- Closes a small camera's case from below, under a toy aircraft.
- Datum: centre of the joint with the upper half, y forward, z up.
- Upper half: outline 37.6 x 42 with corners of 7. Four bosses, 3.8 dia, end at z 0 at (±12.5, ±12), bored for 1.7 x 6 mm screws with 3.2 mm heads.
- Circuit board 30 x 22 x 1, centred at y −6.5, its top at z 0, with holes under the two rear bosses. It gives off up to 1 W.
- Lens block 8.4 wide, 5 long, 8.4 high, centred at y 12.3, z 0; a 7 mm barrel points forward, and a flat cable runs from the block's rear, at z 0, back to the board.
- A flat aerial, 20 x 6, is stuck inside at y 4.
- Cable grommet with a 3.2 neck, centred on the joint in the right wall at y −7.
- 100,000 cases a year, used dry.

Four screws can do two jobs here. The rear pair pass through the board, so their seats stop at z −1 and clamp it against the bosses above; the board needs no screws of its own. The front pair meet their bosses at z 0, and there the tubes rise 1 mm higher as sockets that line the two halves up.

The screw heads sit in 3.5 mm wells, 1.4 mm below the seats, so a 6 mm screw still gets a good bite.

I mould it in ABS as a shell 9 mm deep with 1 mm walls and a 3.5 mm rounded lower edge, drafted from the joint so it opens straight. Half of the lens cradle, half of the barrel hole and half of the grommet hole lie in this part, so lens and cable are dropped in and trapped on closing.

Five slots, 1.2 x 12 mm, under the board let its heat out.

CAD program (FreeCAD, mm):

```python
"""Camera bottom."""

import math
import FreeCAD as App
import Part
from FreeCAD import Vector

WALL = 1
BOSS_DRAFT = 0.6
DRAFT = 1
CLEAR = 1.9
BOSS_R = 1.9
WELL_R, WELL_FLOOR, SPIGOT = 1.75, 1.4, 1
CAMERA_W = 37.6
CAMERA_CORNER = 7
CAMERA_EDGE = 3.5
CAMERA_L = 42
CAMERA_HALF = 9
CAMERA_SCREWS, CAMERA_BOARD, CAMERA_BOARD_Y = (25, 24), (30, 22, 1), -6.5
BARREL_D, LENS_BLOCK, LENS_Y = 7, (8.4, 5, 8.4), 12.3
LEAD_Y, LEAD_HOLE = -7, 3.2


def tan(degrees):
    return math.tan(math.radians(degrees))


def post(x, y, radius, root, tip, draft=BOSS_DRAFT):
    """A round boss or cored hole along z: that radius at its tip, wider by the draft at its root."""
    length, wide = abs(tip - root), radius + abs(tip - root) * tan(draft)
    base = Vector(x, y, min(root, tip))
    if not draft:
        return Part.makeCylinder(radius, length, base)
    if root < tip:
        return Part.makeCone(wide, radius, length, base)
    return Part.makeCone(radius, wide, length, base)


def outline(width, length, z, corner=0.0):
    x, y = width / 2 - corner, length / 2 - corner
    if not corner:
        return Part.makePolygon([Vector(x, y, z), Vector(-x, y, z), Vector(-x, -y, z), Vector(x, -y, z), Vector(x, y, z)])
    centres = [(x, y), (-x, y), (-x, -y), (x, -y)]
    arcs = [
        Part.makeCircle(corner, Vector(cx, cy, z), Vector(0, 0, 1), 90 * i, 90 * i + 90)
        for i, (cx, cy) in enumerate(centres)
    ]
    edges = []
    for i, arc in enumerate(arcs):
        following = arcs[(i + 1) % 4]
        edges += [arc, Part.makeLine(arc.Vertexes[-1].Point, following.Vertexes[0].Point)]
    return Part.Wire(edges)


def pad(width, length, root, tip, corner=0.0, draft=DRAFT):
    """A rectangular boss, rib or pocket along z: that size at its tip, wider by the draft at its root."""
    if not draft:
        return Part.Face(outline(width, length, root, corner)).extrude(Vector(0, 0, tip - root))
    grown = abs(tip - root) * tan(draft)
    wide = outline(width + 2 * grown, length + 2 * grown, root, corner + grown if corner else 0)
    return Part.makeLoft([wide, outline(width, length, tip, corner)], True, True)


def camera_form(inset=0.0):
    shrink = CAMERA_HALF * tan(DRAFT) + inset
    bottom = inset - CAMERA_HALF
    form = pad(CAMERA_W - 2 * shrink, CAMERA_L - 2 * shrink, 0, bottom, CAMERA_CORNER - shrink)
    bottom_edges = [e for e in form.Edges if abs(e.CenterOfMass.z - bottom) < 0.001]
    return form.makeFillet(CAMERA_EDGE - inset, bottom_edges)


def camera_cradle():
    """The cradle of the lens block, before its pocket is cut."""
    height = CAMERA_HALF - WALL / 2
    x, y = LENS_BLOCK[0] / 2 + 1.1, LENS_BLOCK[1] / 2 + 1.1
    grown = height * tan(BOSS_DRAFT)
    cradle = Part.makeWedge(-x - grown, -height, -y - grown, -y, -x, x + grown, 0, y + grown, y, x)
    cradle.rotate(Vector(0, 0, 0), Vector(1, 0, 0), 90)
    return cradle.translated(Vector(0, LENS_Y, 0))


def camera_openings():
    """Round the lens barrel, the flat cable and the supply lead."""
    along_x, along_y = Vector(1, 0, 0), Vector(0, 1, 0)
    return [
        Part.makeCylinder(BARREL_D / 2 + 0.05, CAMERA_L / 2, Vector(0, LENS_Y, 0), along_y),
        Part.makeCone(BARREL_D / 2 + 0.05, BARREL_D / 2 + 1.25, 1.2, Vector(0, CAMERA_L / 2 - 0.6, 0), along_y),
        Part.makeBox(6.6, 4, 2, Vector(-3.3, LENS_Y - LENS_BLOCK[1] / 2 - 2, -1)),
        Part.makeCylinder(LEAD_HOLE / 2, 5, Vector(CAMERA_W / 2 - 2.5, LEAD_Y, 0), along_x),
    ]


def camera_screws():
    """Where each screw stands, and the height of its seat: the rear ones clamp the board."""
    x, y = CAMERA_SCREWS[0] / 2, CAMERA_SCREWS[1] / 2
    return [(side * x, end * y, 0 if end > 0 else -CAMERA_BOARD[2]) for end in (1, -1) for side in (1, -1)]


def make_camera_bottom():
    case = camera_form().cut(camera_form(WALL))
    for x, y, seat in camera_screws():
        case = case.fuse(post(x, y, WELL_R + WALL, WALL / 2 - CAMERA_HALF, seat + SPIGOT * (y > 0))).removeSplitter()
        if y > 0:
            case = case.cut(post(x, y, BOSS_R + 0.1, seat + SPIGOT, seat, 8))
        case = case.cut(post(x, y, WELL_R, -CAMERA_HALF, seat - WELL_FLOOR))
        case = case.cut(post(x, y, CLEAR / 2, seat, seat - WELL_FLOOR, 0))

    case = case.fuse(camera_cradle()).removeSplitter()
    pocket = pad(LENS_BLOCK[0] + 0.05, LENS_BLOCK[1] + 0.05, 0, WALL - CAMERA_HALF, 0, BOSS_DRAFT)
    case = case.cut(pocket.translated(Vector(0, LENS_Y, 0)))
    for opening in camera_openings():
        case = case.cut(opening)

    vent = pad(1.2, 12, -CAMERA_HALF, WALL - CAMERA_HALF, 0.5, 0)
    for x in (-6, -3, 0, 3, 6):  # vents
        case = case.cut(vent.translated(Vector(x, CAMERA_BOARD_Y, 0)))
    return case.removeSplitter()


result = make_camera_bottom()
Part.show(result)
```
